- Holds the fresh water of a wheeled hand wash stand and forms its basin and front base. 2,000 a year.
- Positions are x/y/z in mm: x=0 is the joint with the rear tank, the user stands at −x, z=0 is the floor.
- Rear tank: 45° sockets at y±160, 56 wide, mouths z110–186, bearing from x20/z110 down to x49/z81, square end reaching x77. M6 threads with 10 mm sleeves at 0/±126/1036. Both tanks' heights scatter 0.5%.
- Pump: 100 across, 79 high, at x−178, on a 3 mm floor plate (x−238 to −82, y±124). M5 at −140/±105. Suction hole 16 at −92/20/20. Delivery tube 9.5, rising at x−11.
- Spout: shank 23.5 at z1108; 8 mm spacers, 28 long, at y±16.5, z1099.
- Weld holes: fill 37.5 at −29/194/1047; heater 37.5 at −66/−135/64; float 25.5 at −66/−135/124; drain 26 at −162/109/40. Waste boss 56 at −22/0/790.
- Electrical cover: M5 at x−142/−16, y−205, z19/169. Box behind: 92x156x67, from x−125/z14.5.
- Serial plate: 4.9 holes at −50/−116/913 and 973.
- At least 55 L at 45 °C; rim 850–1,100 high.

One hollow HDPE body serves as tank, pedestal and basin. It is rotationally moulded, which suits its size at 2,000 a year, with 4.5 mm walls and R6 edges.

The basin's rim is at 992 mm. Its floor rises 1 in 10 away from the outlet, so it drains empty. An arch 152 mm wide and 187 mm high leaves room for the pump and a foot.

Two 45° horns, 50 mm wide, hang in the rear tank's sockets. The bolts are 930 mm above them, so 0.5% scatter moves each tank by 4.65 mm and a pair by 9.3 mm. The bolt slots therefore let the sleeves sit 9.5 mm higher or lower.

The M5 inserts get blind moulded sockets, so that no screw pierces the water wall. The electrical pocket is open to the ground so that a leak at the heater or the float switch runs out and can't gather round the live box; its core is drawn sideways, toward −y.

The flat front will bulge when full, so the first tank is to be measured full and warm.

CAD program (build123d, mm):

```python
"""Fresh tank."""

from functools import cache
from math import radians, tan
from build123d import *

HEIGHT, WIDTH = 1575, 457
WALL = 4.5  # both tanks
EDGE = 6  # the least corner that tumbling powder fills
POOLING = 1.3  # the melt gathers in outside corners and rounds them so much more within
NPT_1_2 = (21.3, 1.814)
NPSM_1 = (32.8, 2.209)  # 1 inch straight pipe thread
TUBE_HOLE = 16
RIVET_HOLE = 4.9
BUSH_HOLE = {NPSM_1: 37.5, NPT_1_2: 25.5}
M5_INSERT = (5, 10, 6)
KNEE = Vector(14, 0, 790)  # the basin's outlet turns down here
HOOK_Y, HOOK_HALF, HOOK_Z, HOOK_REACH = 160, 25, (130, 180), 46  # the foot of the fresh tank hangs on these
HOOK_PLAY, HOOK_LIP = (0.5, 3), 20  # on the bearing face and elsewhere; width of the socket's lip
BOLT_Y = 126
BOLT_Z = 1036
SLEEVE_D = 10
BOLT_PLAY = (1.25, 9.5)  # of the sleeve in its slot, to either side and up or down: each tank's shrinkage scatters by 0.5%
HALF, FRONT_X, FRONT_HALF, CORNER_X = 225, -202, 116, -158
RIM_Z, LEDGE_Z, BOSS_Z, BACK_X = 992, 1047, 1133, -50
BOWL_R, RIM_W = 331, 24
BOWL_OUT = [(0, 764), (263, 764, 15), (BOWL_R, 845, 30), (BOWL_R, RIM_Z), (0, RIM_Z)]
BOWL_IN = [(0, 770), (218, 770), (300, 883, 40), (BOWL_R - RIM_W + 3, LEDGE_Z + 1), (0, LEDGE_Z + 1)]
BOWL_FLOOR, SUMP = [(0, 0), (400, 40), (400, 300), (0, 300)], (-40, 0, KNEE.Z - 2)  # a cone that falls to the outlet
NICHE_Y, NICHE_Z = (95, 158), (1003, 1012)
NICHE_X = -18  # leaves room for the powder behind it
ARCH = (76, 135, 187, -92)  # half width, springing, crown, back wall
DRAIN_X, DRAIN_Y, DRAIN_Z, DRAIN_NICHE = -162, 109, 40, (137, 78)
NOTCH, NOTCH_W = [(10, 335), (-30, 357), (-30, 397), (10, 423)], 45
CHANNEL_X, CHANNEL_HALF = -22, (46, 31)  # carries the delivery tube; at its foot and its top
WASTE_D = 27
WASTE_L = 53
WASTE = Plane((CHANNEL_X, 0, KNEE.Z), z_dir=(1, 0, 0))
FILL_X, FILL_Y = -29, 194
COVER_Y = -205
COVER_H = 188
COVER_SCREWS = [(x, z) for x in (-142, -16) for z in (19, 169)]
POCKET_X, POCKET_Y, POCKET_TOP, STEP_TILT = (-126, -32), -135, 172, 8  # electrical pocket, open to the ground, and the step that sheds rain above it
BOX_R = 8
HEATER_X = -66
HEATER_Z = 64
FLOAT_Z = 124
SERIAL_Y = -116
SERIAL_Z = 943
SERIAL_PITCH = 60
PORT_Y = 20
PORT_Z = 20
PLATE_T = 3
PLATE_SCREWS = [(-140, y) for y in (-105, 105)]
SPOUT_Z = 1108
SHANK_D = 23.5
SPOUT_RIVETS, SPACER_D = [(y, -9) for y in (-16.5, 16.5)], 8
DRAIN_HOLE = 26
X, Y, Z = Vector(1, 0, 0), Vector(0, 1, 0), Vector(0, 0, 1)
SIDES = (-1, 1)
CUT, KEEP = Mode.SUBTRACT, Mode.INTERSECT


def outline(points):
    """A face through points; a third number rounds that corner."""
    with BuildSketch() as sketch:
        Polygon(*[p[:2] for p in points], align=None)
        for u, v, *radius in points:
            if radius:
                fillet(sketch.vertices().sort_by_distance((u, v, 0))[0], radius[0])
    return sketch.sketch


def prism(axis, shape, start, end, taper=0):
    """A sketch or list of points, in (y, z), (x, z) or (x, y), extruded along axis."""
    plane = {"x": Plane.YZ.offset(start), "y": Plane.XZ.offset(-start), "z": Plane.XY.offset(start)}[axis]
    face = (plane * (outline(shape) if isinstance(shape, list) else shape)).face()
    way = {"x": X, "y": Y, "z": Z}[axis] * (end - start)
    face = face if face.normal_at().dot(way) > 0 else -face
    return Solid.extrude_taper(face, way, taper) if taper else Solid.extrude(face, way)


def turned(points):
    """An outline of (radius, z) revolved about z."""
    with BuildPart() as body:
        revolve(Plane.XZ * outline(points), Axis.Z)
    return body.part


def block(x, y, z):
    return Solid.make_box(*(abs(b - a) for a, b in (x, y, z)), Plane((min(x), min(y), min(z))))


def rod(at, way, d, length, draft=0):
    plane = Plane(at, z_dir=way)
    return Solid.make_cone(d / 2, d / 2 - length * tan(radians(draft)), length, plane) if draft else Solid.make_cylinder(d / 2, length, plane)


def on(point, way, across=None):
    """The place whose z points along way."""
    return Location(Plane(point, x_dir=across, z_dir=way))


def mirrored(points):
    return points + [(-p[0], *p[1:]) for p in reversed(points)]


def arched(half, sill, side, crown, corner):
    """A window with an arched top."""
    with BuildSketch() as sketch:
        with BuildLine():
            Polyline((-half, side), (-half, sill), (half, sill), (half, side))
            ThreePointArc((half, side), (0, crown), (-half, side))
        make_face()
        fillet(sketch.vertices().filter_by(lambda v: v.Y > 0), corner)
    return sketch.sketch


def sharp(part, hollow=False):
    """The edges at which two faces meet at an angle, or only the hollow ones."""
    faces = {}
    for face in part.faces():
        for edge in face.edges():
            faces.setdefault(edge, []).append(face)
    turns = {e: f[0].normal_at(e @ 0.5) - f[1].normal_at(e @ 0.5) for e, f in faces.items() if len(f) == 2}
    return ShapeList(e for e, turn in turns.items() if turn.length > 0.1 and (not hollow or any(part.is_inside(e @ 0.5 + turn.normalized() * s / 2) for s in SIDES)))


@cache
def coved(blank):
    return fillet(sharp(blank.solid(), hollow=True), EDGE)


def rounded(blank, outside=EDGE):
    """The inside corners first, then the outside ones, which run on round them."""
    return fillet(sharp(coved(blank)), outside)


def pin(at, way, size, grow):
    """The domed pin that moulds an insert's socket, or with grow the skin that forms round it."""
    r = size[2] / 2 + grow
    root = [(r + 4, 0), (r + 4, grow), (r, grow, 3)] if grow else [(r, 0)]
    return on(at, way) * turned([(0, 0), *root, (r, size[1] + r + 0.5, r - 0.2), (0, size[1] + r + 0.5)])


def moulded_shape(blank, cores):
    return rounded(blank) - cores(0)


def hook(y, socket=False):
    """A horn on the fresh tank's back, or its socket in the grey tank, whose lip lies under it."""
    (low, high), (face, play) = HOOK_Z, HOOK_PLAY if socket else (0, 0)
    low, high, reach = low - face, high + 2 * play, HOOK_REACH + play
    root = [(0, low - HOOK_LIP), (HOOK_LIP, low - HOOK_LIP, 15)] if socket else [(0, low)]
    over = reach + (high - low) / 2
    return prism("y", [(0, high), *root, (reach, low - reach), (over, high - over)], y - HOOK_HALF - play, y + HOOK_HALF + play)


BUSHES = [((FILL_X, FILL_Y, LEDGE_Z), Z, NPSM_1), ((HEATER_X, POCKET_Y, HEATER_Z), -Y, NPSM_1), ((HEATER_X, POCKET_Y, FLOAT_Z), -Y, NPT_1_2)]
SERIAL_RIVETS = [(BACK_X, SERIAL_Y, SERIAL_Z + s * SERIAL_PITCH / 2) for s in SIDES]
INSERTS = [*[((x, COVER_Y, z), -Y) for x, z in COVER_SCREWS], *[((x, y, PLATE_T), -Z) for x, y in PLATE_SCREWS]]
FRESH_HOLES = [  # place, way, diameter, depth
    *[(at, -way, BUSH_HOLE[size], 10) for at, way, size in BUSHES], ((DRAIN_X, DRAIN_Y, DRAIN_Z), X, DRAIN_HOLE, 6), ((ARCH[3], PORT_Y, PORT_Z), X, TUBE_HOLE, 6),
    *[(at, X, RIVET_HOLE, 6) for at in SERIAL_RIVETS], ((CHANNEL_X, 0, SPOUT_Z - 40), -X, 2, 6)]  # the last is the vent


def basin():
    with BuildPart() as dish:
        add(turned(BOWL_IN))
        add(Pos(SUMP) * turned(BOWL_FLOOR), mode=KEEP)
        fillet(sharp(dish.part).filter_by(lambda e: e.center().Z < RIM_Z), 25)
    with BuildPart() as bowl:
        add(prism("x", mirrored([(HALF - RIM_W - 8, 760), (HALF - RIM_W + 2, LEDGE_Z + 1)]), -400, BACK_X + 4))
        fillet(bowl.edges().group_by(Axis.X)[-1].filter_by(lambda e: abs(e.center().Y) > 1), 52)
        add(block((-400, BACK_X), (-HALF, HALF), (0, HEIGHT)), mode=KEEP)
        add(dish.part, mode=KEEP)
    return bowl.part


def channel():
    return prism("x", mirrored([(CHANNEL_HALF[0], -1), (CHANNEL_HALF[1], BOSS_Z + 1)]), CHANNEL_X, 9)


@cache
def fresh_blank():
    half, springing, crown, back = ARCH
    inner, outer = NICHE_Y
    with BuildPart() as body:
        add(turned(BOWL_OUT))
        add(block((-BOWL_R - 1, 0), (-HALF, HALF), (0, HEIGHT)), mode=KEEP)
        add(prism("z", [(u, v) for v, u in mirrored([(HALF, 0), (HALF, CORNER_X), (FRONT_HALF, FRONT_X)])], 0, 900))  # pedestal
        add(block((BACK_X, 0), (-HALF, HALF), (900, LEDGE_Z)))
        add(prism("z", [(0, outer), (0, HALF), (2 * FILL_X, HALF), (2 * FILL_X, outer)], 900, LEDGE_Z))  # post under the fill plug
        add(prism("x", mirrored([(inner, 900), (inner, LEDGE_Z + 9), (45, BOSS_Z, 10)]), BACK_X, 0))  # spout boss
        add([basin(), channel(), on(WASTE.origin, -X) * turned([(0, 0), (WASTE_D / 2, 0), (WASTE_D / 2 - 1.5, WASTE_L, WASTE_D / 2 - 3), (0, WASTE_L)])], mode=CUT)
        add(prism("x", arched(half, -1, springing, crown, 15), FRONT_X - 9, back), mode=CUT)
        add(block((back - 1, 0), (-PORT_Y - 11, 11 - PORT_Y), (-1, PORT_Z + 18)), mode=CUT)  # tunnel for the delivery tube
        add(prism("z", [(FRONT_X - 1, 0), (DRAIN_X, 0), (DRAIN_X, DRAIN_NICHE[0]), (FRONT_X - 1, DRAIN_NICHE[0] + 10)], -1, DRAIN_NICHE[1]), mode=CUT)
        add(prism("x", [(-HALF, -1), (COVER_Y, -1), (COVER_Y, COVER_H + 1 + (COVER_Y + HALF) * tan(radians(STEP_TILT))), (-HALF, COVER_H + 1)], FRONT_X, 9), mode=CUT)
        add(prism("y", [*[(x, -1) for x in POCKET_X], *[(x, POCKET_TOP, BOX_R + 4) for x in POCKET_X[::-1]]], -HALF, POCKET_Y), mode=CUT)
        add(prism("y", [(-BOWL_R, -1), (-BOWL_R, PLATE_T), (back + 14, PLATE_T), (back + 34, -1)], -WIDTH, WIDTH), mode=CUT)  # room for the pump plate
        for s in SIDES:
            add(hook(s * HOOK_Y))
            add(prism("y", NOTCH, s * (HALF - NOTCH_W), s * WIDTH), mode=CUT)
            add(prism("y", [(BACK_X, NICHE_Z[0]), (NICHE_X, NICHE_Z[1]), (NICHE_X, HEIGHT), (BACK_X, HEIGHT)], s * inner, s * outer), mode=CUT)
    return body.part


def spout_passage(grow):
    """One moulded opening through the boss for the spout's shank and both spacers."""
    with BuildSketch() as opening:
        Circle(SHANK_D / 2 + 0.25 + grow)
        for spot in SPOUT_RIVETS:
            SlotCenterPoint(Vector(spot) / 2, spot, SPACER_D + 0.4 + 2 * grow)
    core = prism("x", opening.sketch, BACK_X, CHANNEL_X)
    if grow:  # its skin blends into both walls
        core = core.fuse(*[block(span, (-30, 30), (-23, 22)) for span in ((BACK_X, BACK_X + grow), (CHANNEL_X - grow, CHANNEL_X))])
        core = fillet(sharp(core, hollow=True), EDGE + POOLING - WALL)
    return Pos(Z=SPOUT_Z) * core


def bolt_slot(y, grow):
    """Its lower end keeps the tank down in its hooks; its top is open, as a bridge would leave the powder no room."""
    (aside, along), blend = BOLT_PLAY, EDGE + POOLING - WALL
    half, deep = SLEEVE_D / 2 + aside + grow, LEDGE_Z - BOLT_Z + along
    with BuildSketch() as slot:
        SlotCenterToCenter(2 * deep, 2 * half, rotation=90)
    core = prism("x", slot.sketch, NICHE_X, 0)
    if grow:  # its skin blends into both walls and the top
        wide = half + blend + 0.5
        walls = block((NICHE_X, 0), (-wide, wide), (-deep - wide, deep + wide)) - block((NICHE_X + grow, -grow), (-wide, wide), (-deep - wide, -grow))
        core = fillet(sharp(core.fuse(walls), hollow=True), blend)
    return Pos(0, y, LEDGE_Z) * core


def fresh_cores(grow):
    return [*[pin(at, -way, M5_INSERT, grow) for at, way in INSERTS], *[bolt_slot(s * BOLT_Y, grow) for s in SIDES], spout_passage(grow)]


blank = fresh_blank()
cores = fresh_cores
holes = FRESH_HOLES

body, room = moulded_shape(blank, cores), offset(rounded(blank, EDGE + POOLING), -WALL) - cores(WALL)
with BuildPart() as tank:
    add(body)
    add(room, mode=CUT)
    add([rod(Vector(at) - Vector(way).normalized(), way, d, depth + 1) for at, way, d, depth in holes], mode=CUT)

result = tank.part
```
